This upright joins the pelvis frame of a walking exoskeleton to the back frame that carries a 15 kg pack. Ten are needed a year.

Heights are in mm from its lowest bolt.
- Two plates, in front and behind, clamp it with M5 bolts at 0 and 36. The plates stand 24 apart, and washers fill what the piece leaves.
- A level cross tube lies below, its top at −17.
- The back frame's upright lies against the rear face, and a belt plate against the front. M5 bolts at 140 and 165 pass through all three. The belt plate ends at 178.
- Beside it, near height 3, the ends of two swinging tubes sweep to 12.4 from the midline.
- In walking the pack weighs 235 N, with its centre 150 behind this piece.

The swinging tube ends decide the width. A 25 mm section would touch them, while a 20 mm one leaves 2.4 mm on each side. It also leaves 2 mm for a thick washer at each clamping plate.

The pack bends the post with 235 N × 150 mm = 35 N·m. A 20 × 20 × 1.5 mm tube keeps a section modulus of about 440 mm³ across a bolt hole, so the stress is 80 MPa. Mild steel S235 is enough.

The piece is a 195 mm length, sawn square. It starts on top of the cross tube at −17 and ends flush with the belt plate at 178. Four 5.5 mm holes go through front and rear walls, all in one direction, so that one drilling jig places them in a single setting. It needs no milling or welding, and a student can make a spare with a saw and a pillar drill.

The model, in CadQuery:

```python
"""Back post."""

import cadquery as cq

TUBE_W, TUBE_H, TUBE_WALL, TUBE_R = 20, 20, 1.5, 3  # back frame, cross tube, legs and sliders
HALF = TUBE_W / 2
ANGLE = 50
M5_HOLE = 5.5
GAP = 1
HIP_TOP = 40
PIN_FLANGE_T = 2
HIP_CHEEK = HALF + GAP + PIN_FLANGE_T
ARM_Z = HIP_TOP + HIP_CHEEK
LATERAL_Z = ARM_Z - ANGLE
CROSS_GAP = 10
CROSS_Z = LATERAL_Z - TUBE_H - CROSS_GAP
POST_FOOT, POST_TOP = CROSS_Z + HALF, 178
POST_BOLTS_Z = (0, 36)
SPLICE_Z = (140, 165)


def rounded_bar(w, h, r):
    return (
        cq.Workplane("XY", origin=(0, 0, POST_FOOT))
        .rect(w, h)
        .extrude(POST_TOP - POST_FOOT)
        .edges("|Z")
        .fillet(r)
    )


bore = rounded_bar(TUBE_W - 2 * TUBE_WALL, TUBE_H - 2 * TUBE_WALL, TUBE_R - TUBE_WALL)

result = (
    rounded_bar(TUBE_W, TUBE_H, TUBE_R)
    .cut(bore)
    .copyWorkplane(cq.Workplane("XZ", origin=(0, -HALF, 0)))
    .pushPoints([(0, z) for z in POST_BOLTS_Z + SPLICE_Z])
    .hole(M5_HOLE, TUBE_H)
)
```
